Bare magnets in an open linear motor chip and gather steel dust, so each track segment needs a cover over its row. From the steel plate under them, the magnets stand 5 mm high, among a 1 mm sheet that places them. There are 28, each 16 x 28 mm, turned 8 degrees and 21 mm apart, on a segment 587.4 mm long that ends 0.6 mm short of the next. The coil passes 6.3 mm above the plate and needs 1 mm of free air. Screw heads of 7.6 mm diameter lie in rows 20 mm either side of the middle. 60 covers a year.

Between magnets and coil there are 1.3 mm, and 1 mm must stay air. That leaves 0.3 mm for the cover. It must also be non-magnetic, or it would lead the flux from pole to pole before it reached the coil. Stainless 304 foil does both and resists scratching. I laser-cut it and fold down both long edges; the epoxy on the magnets holds it.

A magnet turned 8 degrees spans 28 cos 8° + 16 sin 8° = 30 mm. The cover is 31 mm wide inside with 0.5 mm bend radii, so the magnets lie under its flat part and their corners clear the bends. Outside it is 31.6 mm, which leaves 0.4 mm to the screw heads.

The folded edges stop 0.2 mm above the placing sheet, so the cover rests on the magnets and not on its edges. It is as long as the segment, 587.4 mm, and covers the end magnets fully.

The model, in build123d:

```python
"""X track cover: x along the track, z up from the underside of the steel plate, whose top is at YOKE_T."""

from build123d import *

POLE = 21
YOKE_T = 5.7
MAGNET_T = 5
COVER_T = 0.3
COVER_R = 0.5
COMB_T = 1
TRACK_POLES = {"Y": 22, "X": 28}
SEGMENT_L = {axis: poles * POLE - 0.6 for axis, poles in TRACK_POLES.items()}
STACK = {"Y": 52, "X": 30}  # width of the coil's iron core, and of the cover's flat part


def bent(plane, corners, t, r):
    """The section of a sheet t thick about a middle line, with inside radius r."""
    with BuildSketch(plane) as sketch:
        with BuildLine():
            FilletPolyline(*corners, radius=r + t / 2)
        trace(line_width=t)
    return sketch.sketch


axis = "X"

y, top, low = STACK[axis] / 2 + COVER_R + COVER_T / 2, YOKE_T + MAGNET_T + COVER_T / 2, YOKE_T + COMB_T + 0.2
with BuildPart() as cover:
    extrude(bent(Plane.YZ, [(-y, low), (-y, top), (y, top), (y, low)], COVER_T, COVER_R), amount=SEGMENT_L[axis] / 2, both=True)

result = cover.part
```
